Background: a robot's forearm turns about its own length. This part joins the elbow to that rotary drive. Datum: the drive's axis, Z = 0 at the elbow's face.

- Elbow: recess 86 mm across, 3.5 deep; M4 threads at X, Y = ±36. Outline there 104 mm along X, from -53 to 51, and 96 mm along Y.
- Drive: gear ring and flange 80 mm across, seated at Z = 47 and fixed by twelve M3 on a 74 mm circle, entered from the far end. Behind the seat the motor is 67 mm across down to Z = 16, then narrower, and reaches into the elbow.
- The turning forearm begins at Z = 79, with an outline of 96 mm along X and 95 mm along Y. To set its zero, a 5 mm key is laid in a notch in its rim at X = -48, Y = 0, and in a like notch in this part.
- The motor's plugs are connected by hand while this part is held off the elbow.
- Peak loads: 107 N m bending, 54 N m twist.
- Indoors, IP40. Yearly need: 1,200.

The part is a short hollow sleeve that blends one outline into the other, with a precise seat inside. A cored sand casting in A356 gives the shape and 5 mm walls. Machining then adds both ends, the 80 mm seat, the holes and the notch for the key.

A 3 mm spigot centres it in the elbow. Four M4 screws on the 72 mm square hold it. In bending each takes 107 / (2 x 0.072) = 743 N, and in twist 54 / (4 x 0.051) = 265 N through friction. Both are modest for M4.

The screws go in from the open far end, before the forearm is fitted. Their heads sit in 8 mm wells 46 mm deep, which leaves a 32 mm grip in solid corner columns. The wells pass the gear's clearance bore with about 5 mm of metal between.

The elbow end is open to 76 mm, so hands and plugs reach the motor. The far end stops at Z = 78, 1 mm short of the turning forearm.

The part in FreeCAD (millimetres):

```python
"""Forearm root. The origin lies on the elbow's turning axis: the brief's datum is at X = 10, Z = 97 here, with the same directions."""

import math
import FreeCAD as App
import Part
from FreeCAD import Vector

ELBOW_OFFSET = 10
ROOT_SEAM = 97
J4_SEAM = 176
SEAM_GAP = 1
GAUGE = 5  # width of the notch for the key that sets the forearm's zero
DRAFT = 0.03
LEAD_IN = 0.5
PLAY = 0.03
PITCH = {2: 0.4, 2.5: 0.45, 3: 0.5, 4: 0.7, 5: 0.8, 6: 1, 8: 1.25, 10: 1.5}
CLEARANCE = {2: 2.4, 2.5: 2.9, 3: 3.4, 4: 4.5, 5: 5.5, 6: 6.6, 8: 9, 10: 11}
ELBOW_ROWS = ((0, -60, 60, -57, 57, 47, 48, 7), (50, -50, 61, -47, 58, 46, 48, 8), (ROOT_SEAM, -43, 61, -40, 57, 45, 48, 9), (177, -38, 58, -34, 54, 44, 47.5, 10))
ELBOW_WALL = 5
GEAR_RING, GEAR_RING_CIRCLE, GEAR_RING_SCREWS, GEAR_LENGTH = 80, 74, 12, 26
MOTOR_HOUSING = 67
HOUSING_FLANGE = -6
ROOT_SPIGOT, ROOT_BORE, ROOT_SCREW_SQUARE, ROOT_GRIP = 86, 76, 72, 32


def section(z, x0, x1, c0, c1, cy, h, r):
    """Half of a link's outline at z, on the +y side, as two quarters of three curves each: rim, rounded crease, crowned side."""
    top, quarters = Vector((c0 + c1) / 2, h, z), []
    for x, c in ((x0, c0), (x1, c1)):
        way, rise, crease = math.copysign(1, c - top.x), (cy - 0.73 * r) / 2, Vector(c, cy, z)
        rim, side = Vector(x - way * rise * DRAFT, rise, z), Vector((top.x + c - way * 0.73 * r) / 2, h, z)
        a, b = [crease + (p - crease).normalize() * r for p in (rim, side)]
        quarters.append([(Vector(x, 0, z), rim, a), (a, crease, b), (b, side, top)])
    return quarters


def bezier(poles):
    curve = Part.BezierCurve()
    curve.setPoles(list(poles))
    return curve.toShape()


def outline(front, rear):
    """The closed outline from its two quarters on the +y side."""
    half = front + [poles[::-1] for poles in reversed(rear)]
    other = [[Vector(p.x, -p.y, p.z) for p in reversed(poles)] for poles in reversed(half)]
    return Part.Wire([bezier(poles) for poles in half + other])


def even(rows):
    """Rows at even steps, on curves that pass through the given ones without overshoot; they run level at the first."""
    rates = [[(v - u) / (b[0] - a[0]) for u, v in zip(a[1:], b[1:])] for a, b in zip(rows, rows[1:])]
    slopes = [[0] * 7]
    for a, b in zip(rates, rates[1:]):
        slopes.append([2 * p * q / (p + q) if p * q > 0 else 0 for p, q in zip(a, b)])
    slopes.append(rates[-1])
    out, count = [], round((rows[-1][0] - rows[0][0]) / 16)
    for i in range(count + 1):
        z = rows[0][0] + (rows[-1][0] - rows[0][0]) * i / count
        k = max(j for j in range(len(rows) - 1) if rows[j][0] <= z)
        step = rows[k + 1][0] - rows[k][0]
        t = (z - rows[k][0]) / step
        out.append((z, *((1 + 2 * t) * (1 - t) ** 2 * a + t * (1 - t) ** 2 * step * p + t * t * (3 - 2 * t) * b + t * t * (t - 1) * step * q
                         for a, b, p, q in zip(rows[k][1:], rows[k + 1][1:], slopes[k], slopes[k + 1]))))
    return out


def limb(wall=0):
    """The elbow link's skin, lofted along z through its rows; or the room one wall inside it."""
    rows = [(z, x0 + wall, x1 - wall, c0 + 0.85 * wall, c1 - 0.85 * wall, cy - 0.9 * wall, h - wall, r - 0.3 * wall) for z, x0, x1, c0, c1, cy, h, r in ELBOW_ROWS]
    return Part.makeLoft([outline(*section(*row)) for row in even(rows)], True, False, False, 8)


def rod(d, z0, z1, x=ELBOW_OFFSET, y=0):
    return Part.makeCylinder(d / 2, z1 - z0, Vector(x, y, z0))


def slab(z0, z1):
    return Part.makeBox(200, 200, z1 - z0, Vector(-100, -100, z0))


def pad(x, y, width, length, corner, z0, z1):
    """A block centred on x and y, with rounded upright edges."""
    box = Part.makeBox(width, length, z1 - z0, Vector(x - width / 2, y - length / 2, z0))
    upright = [e for e in box.Edges if e.BoundBox.XLength < 0.01 and e.BoundBox.YLength < 0.01]
    return box.makeFillet(corner, upright)


def bored(d, z0, z1):
    """An H7 seat with a lead-in."""
    lead = Part.makeCone(d / 2, d / 2 + LEAD_IN, LEAD_IN, Vector(ELBOW_OFFSET, 0, z1 - LEAD_IN))
    return rod(d, z0, z1 - LEAD_IN).fuse(lead)


def tapped(x, y, z, m, depth):
    """A thread down from z, with the drilled hole under it."""
    d, end = m - PITCH[m], z - depth - 2 * PITCH[m]
    tip = d / 2 * math.tan(math.radians(20))
    thread = rod(m, z - depth, z, x, y)
    pilot = rod(d, end, z - depth, x, y)
    return thread.fuse(pilot).fuse(Part.makeCone(0, d / 2, tip, Vector(x, y, end - tip)))


J4_BRIM = J4_SEAM - GEAR_LENGTH
J4_NOTCH = -48
ROOT_FRONT = J4_SEAM - SEAM_GAP
ROOT_END = ROOT_SEAM - 3
ROOT_SCREWS = tuple((u * ROOT_SCREW_SQUARE / 2, v * ROOT_SCREW_SQUARE / 2) for u in (-1, 1) for v in (-1, 1))

# outside, from the end of the spigot to the front
piece = limb().common(slab(ROOT_END, ROOT_FRONT))

# cored room
room = limb(ELBOW_WALL).common(slab(ROOT_SEAM + 6, J4_BRIM - 17))
for u, v in ROOT_SCREWS:
    room = room.cut(pad(ELBOW_OFFSET + 1.25 * u, 1.25 * v, 30, 30, 6, ROOT_SEAM, ROOT_SEAM + 60))

cuts = [room, rod(ROOT_BORE, ROOT_SEAM - 28, ROOT_SEAM + 10)]

# face for the elbow housing
cuts.append(rod(136, ROOT_END - 1, ROOT_SEAM).cut(rod(ROOT_SPIGOT - PLAY, ROOT_END - 2, ROOT_SEAM + 1)))

# gauge notch
cuts.append(pad(ELBOW_OFFSET + J4_NOTCH - 2, 0, 10, GAUGE, 2.25, ROOT_FRONT - 4, ROOT_FRONT + 0.5))

# room for the J4 gear
cuts.append(rod(GEAR_RING + 4, J4_BRIM + 6, J4_BRIM + 26))

# seat of the J4 drive
cuts.append(bored(GEAR_RING, J4_BRIM + HOUSING_FLANGE, J4_BRIM + 6))

# room for the motor housing
cuts.append(rod(MOTOR_HOUSING + 0.6, J4_BRIM - 18, J4_BRIM + HOUSING_FLANGE))

# gear screws
for k in range(GEAR_RING_SCREWS):
    angle = 2 * math.pi * k / GEAR_RING_SCREWS
    x = ELBOW_OFFSET + GEAR_RING_CIRCLE / 2 * math.cos(angle)
    y = GEAR_RING_CIRCLE / 2 * math.sin(angle)
    cuts.append(tapped(x, y, J4_BRIM + HOUSING_FLANGE, 3, 7))

# root screws and their wells
for u, v in ROOT_SCREWS:
    cuts.append(rod(8, ROOT_SEAM + ROOT_GRIP, ROOT_FRONT + 0.5, ELBOW_OFFSET + u, v))
    cuts.append(rod(CLEARANCE[4], ROOT_SEAM - 0.5, ROOT_SEAM + ROOT_GRIP + 0.5, ELBOW_OFFSET + u, v))

for chips in cuts:
    piece = piece.cut(chips)

result = piece
Part.show(result)
```
